- Runs through the hollow motor shaft of a robot joint. It carries the wires and brings the output's angle back to an encoder at the far end.
- Measured along the axis from the shoulder in the output hub that the tube stands on:
  - hub: bore 15.5 mm, from 0 to 7.5; 13 mm bore below the shoulder
  - motor shaft: bore 19 mm, from 8.4 to 115.5, turning at up to 1515 rpm round the tube
  - circuit board: 17.9 mm hole, at 117 to 118.5
  - encoder ring: bore 15.53 mm, from 120.7 to 130.4, with an M2 set screw at 122.8
- Two 2.2 mm leads and a 1.7 mm lead pass, with a power plug that needs a 13 mm bore.
- The encoder must find the same zero after being removed.
- Load: only the encoder's drag. 300 a year.

The plug fixes the 13 mm bore and the motor shaft limits the outside. Drawn 6061-T6 tube of 15.875 mm lies between them: its wall is 1.4 mm, and 1.6 mm stays free all round inside the spinning shaft. The long middle can remain as drawn, and only the ends are turned.

The foot is 15.54 mm in diameter, a press fit of 0.04 mm in the hub, and it stands on the shoulder. That sets the tube's height without a screw in the wires' way.

The top is turned to 15.5 mm over 10.7 mm, so the encoder ring slides on with 0.03 mm of play. A flat 0.2 mm deep and 3.2 mm wide lies under the set screw and gives the ring its angle again. The tube is 130.4 mm long and ends level with the encoder. Both bore edges are chamfered where the wires pass.

CAD program (CadQuery, mm):

```python
"""Large inner tube. Z runs along its axis toward the encoder; the hub's shoulder, where the tube starts, lies at z = -73.85."""

import cadquery as cq

SHOULDER_OFFSET = 135.85

radius = 60  # barrel
out = -61  # output face
pitch = SHOULDER_OFFSET  # from one housing's stub axis to the next one's barrel axis
gear_length = 40
relief = 1  # behind the flexspline's diaphragm, which must be free to flex
stack = 18
winding = 5  # how far the end windings stand out
bearing_width = 7
tube_r = 15.875 / 2
tube_bore_r = 6.5
tube_seat_r = 7.75  # the inner tube's turned ends

HUB_PILOT = 2.5
PRESS = 0.02  # on the radius, at the inner tube's foot
LEAD = 0.3  # lead-in chamfers
LONG_SPACER, BOARD_THICK, SHORT_SPACER, FLEX_THICK = 23, 1.6, 6, 0.46
FLEX_Z = LONG_SPACER + BOARD_THICK + SHORT_SPACER
ENCODER_THICK = 5.5
RING_HUB = 4.2
TUBE_FLAT = (25.4 / 8, 0.2)  # for the absolute encoder's set screw: width and depth
TUBE_STOP = 1.5  # shoulders that tubes stand on

seat = out + gear_length
carrier_low = seat + relief
stack_low = carrier_low + 2 + winding
stack_top = stack_low + stack
rear_bearing = stack_top + winding + 1.5
front_bearing = out + HUB_PILOT - bearing_width
can_top = rear_bearing + bearing_width + 1.5
hub_foot = radius + 0.5 - pitch  # end of the boss that holds the inner tube
encoder_low = can_top + FLEX_Z + FLEX_THICK
flat_z = encoder_low - RING_HUB / 2

low, top, foot_r, (wide, deep) = hub_foot + TUBE_STOP, encoder_low + ENCODER_THICK, tube_seat_r + PRESS, TUBE_FLAT
foot, neck = front_bearing, encoder_low - RING_HUB - 1

tube = (
    cq.Workplane("XZ")
    .polyline([
        (tube_bore_r, low),
        (foot_r, low),
        (foot_r, foot),
        (tube_r, foot + 0.5),
        (tube_r, neck - 0.5),
        (tube_seat_r, neck),
        (tube_seat_r, top),
        (tube_bore_r, top),
    ])
    .close()
    .revolve(360, (0, 0, 0), (0, 1, 0))
    .faces("<Z or >Z")
    .edges()
    .chamfer(LEAD)
)

flat = cq.Workplane("XY", origin=(tube_seat_r - deep, 0, flat_z)).box(
    tube_r - tube_seat_r + deep, 2 * tube_r, wide, centered=(False, True, True)
)

result = tube.cut(flat)
```
